- Joins a gripper's finger to its sliding jaw, and hides the slot through which that jaw passes.
- Datum: x = 0 gripping plane, y = 0 finger's middle, z = 0 finger's seat, z toward the housing.
- Jaw tongue: 11 × 7 mm, corners 2.2, centre (−13, −12.5), face at z = 5.5, M3 threads at x = −10 and −16.
- Finger: foot 13 mm wide, out to x = 24; holes for M2.5 screws at x = 12.5 and 20.5, y = ±3.8, and for 2.5 mm pins at (16.5, ±3.8).
- Housing cover: outer face at z = 5.5. The slot, 39 × 7.8 mm, lies in a groove 11.6 mm wide with its floor at z = 7.2. The tongue moves 13 mm to each side of the slot's middle. No rubbing.
- An identical adapter, turned by 180 degrees, faces it across x = 0. The fingers' pads must meet there before the adapters do.
- Load: 140 N along x, 40 mm below the seat.
- Customers change fingers often.
- 2,400 a year.

Fingers come off often, and their M2.5 threads have only 5 mm of depth. That is why the adapter is 7075-T6 and not a softer alloy. It is milled in two set-ups: seat, outline and holes, then runner and tongue pocket.

The seat is 5 mm thick and starts at x = 1.5, which leaves 3 mm between the two seats when shut, so the pads meet first. An arm 11 mm wide reaches back beside the opposite adapter to the tongue.

On the arm's back lies a runner, 68 × 11 × 2 mm. The length is the slot's 39 mm, the 26 mm of travel and 1.5 mm of overlap at each end. It stops 0.2 mm short of the groove's floor.

With the runner the arm is 7 mm thick. A pocket 1.5 mm deep keys it to the tongue with 0.04 mm of play, so the two M3 screws only clamp. At the pocket's edge, 140 N × 43 mm = 6 N m gives about 110 MPa. The finger stands 12.5 mm to the side of the tongue, so 140 N × 12.5 mm = 1.75 N m also bends the arm sideways and adds 16 MPa; the direct pull adds 2 MPa. The sum of about 126 MPa is a quarter of the alloy's yield strength, some 500 MPa.

CAD program (build123d, mm):

```python
"""Finger adapter."""

from build123d import *

UP = (Align.CENTER, Align.CENTER, Align.MIN)
DOWN = (Align.CENTER, Align.CENTER, Align.MAX)
CLEARANCE = {2: 2.4, 2.5: 2.9, 3: 3.4, 6: 6.6}
EDGE = 0.3  # chamfer on the tongue pocket and the dowel holes
REAM_STOCK, REAMER_ROOM = 0.15, 0.6  # the drill is so much smaller, and goes so much deeper
PRESS = -0.02
JAW_TRAVEL = 26
TONGUE_X, TONGUE_Y = -JAW_TRAVEL / 2, 12.5  # the tongue's middle lies at (TONGUE_X, -TONGUE_Y)
TONGUE_L = 11
TONGUE_W = 7
TONGUE_CORNER = 2.2
ADAPTER_SCREW = 3
ADAPTER_SCREW_PITCH = 6
POCKET_CORNER = 3.2
SLOT_L = TONGUE_L + JAW_TRAVEL + 2
RUNNER_W = 11
RUNNER_T = 2
RUNNER_CORNER = 3
RUNNER_LAP = 1.5
RUNNER_GAP = 0.2
RUNNER_L = SLOT_L + JAW_TRAVEL + 2 * RUNNER_LAP
CHANNEL_Z = 1.7
ADAPTER_T, ADAPTER_PLAY, ADAPTER_LIP, ADAPTER_CORNER = 5, 0.04, 2, 1.5
ADAPTER_FROM, ADAPTER_TAPER_X = 1.5, 8
FINGER_W = 13
FOOT_L = 24
FINGER_SCREW, FINGER_PIN_X, FINGER_HOLES_X, FINGER_HOLES_Y, PIN_D, PIN_L = 2.5, 16.5, 8, 7.6, 2.5, 6
RUNNER_Z = CHANNEL_Z - RUNNER_GAP  # the tongue stands this deep in the runner's back


def grid(dx, dy, x=0, y=0):
    """The four corners of a hole pattern."""
    return [(x + i * dx / 2, y + j * dy / 2) for i, j in ((1, 1), (-1, 1), (-1, -1), (1, -1))]


ADAPTER_SCREWS_X = [TONGUE_X - ADAPTER_SCREW_PITCH / 2, TONGUE_X + ADAPTER_SCREW_PITCH / 2]
FINGER_SCREWS = grid(FINGER_HOLES_X, FINGER_HOLES_Y, FINGER_PIN_X)
FINGER_PINS = [(FINGER_PIN_X, FINGER_HOLES_Y / 2), (FINGER_PIN_X, -FINGER_HOLES_Y / 2)]


def dowel_hole(diameter, fit, depth):
    """A reamed blind hole from z = 0 down, with a lead-in."""
    with BuildPart() as hole:
        add(blind_bore(diameter + fit, depth, EDGE))
        Cylinder((diameter - REAM_STOCK) / 2, depth + REAMER_ROOM, align=DOWN)
    return hole.part


def blind_bore(diameter, depth, lead):
    """A flat-bottomed hole from z = 0 down, with a lead-in."""
    with BuildPart() as hole:
        Cylinder(diameter / 2, depth, align=DOWN)
        Cone(diameter / 2, diameter / 2 + lead, lead, align=DOWN)
    return hole.part


def underside(z):
    """A plane at that height that looks down, for holes that are drilled from below."""
    return Plane((0, 0, z), x_dir=(1, 0, 0), z_dir=(0, 0, -1))


def tongue_outline(play=0):
    with BuildSketch() as outline:
        with Locations((TONGUE_X, 0)):
            RectangleRounded(TONGUE_L + play, TONGUE_W + play, TONGUE_CORNER + play / 2)
    return outline.sketch


def adapter_outline():
    """The finger's seat, and the arm that reaches back to the tongue."""
    tail, inner, outer = TONGUE_X - TONGUE_L / 2 - ADAPTER_LIP, RUNNER_W / 2 - TONGUE_Y, -RUNNER_W / 2 - TONGUE_Y
    with BuildSketch() as outline:
        Polygon((ADAPTER_FROM, FINGER_W / 2), (ADAPTER_FROM, inner), (tail, inner), (tail, outer), (ADAPTER_TAPER_X, outer),
                (FOOT_L, -FINGER_W / 2), (FOOT_L, FINGER_W / 2), align=None)
        root = outline.vertices().sort_by_distance((ADAPTER_FROM, inner, 0))
        fillet(root[1:], ADAPTER_CORNER)
        fillet(outline.vertices().sort_by_distance((ADAPTER_FROM, inner, 0))[0], POCKET_CORNER)
    return outline.sketch


def runner_outline():
    with BuildSketch() as outline:
        with Locations((TONGUE_X, -TONGUE_Y)):
            RectangleRounded(RUNNER_L, RUNNER_W, RUNNER_CORNER)
    return outline.sketch


with BuildPart() as adapter:
    extrude(adapter_outline(), ADAPTER_T, dir=(0, 0, 1))
    extrude(Plane.XY.offset(ADAPTER_T) * runner_outline(), RUNNER_T, dir=(0, 0, 1))
    extrude(Pos(0, -TONGUE_Y, ADAPTER_T + RUNNER_T) * tongue_outline(ADAPTER_PLAY), RUNNER_Z, dir=(0, 0, -1), mode=Mode.SUBTRACT)  # keys it to the tongue
    chamfer(adapter.faces().sort_by(Axis.Z)[-1].inner_wires()[0].edges(), EDGE)
    with Locations([(x, -TONGUE_Y) for x in ADAPTER_SCREWS_X]):
        Hole(CLEARANCE[ADAPTER_SCREW] / 2)
    with Locations(FINGER_SCREWS):
        Cylinder(FINGER_SCREW / 2, ADAPTER_T, align=UP, mode=Mode.SUBTRACT)
    with Locations(underside(0)), Locations(FINGER_PINS):
        add(dowel_hole(PIN_D, PRESS, PIN_L / 2), mode=Mode.SUBTRACT)

result = adapter.part
```
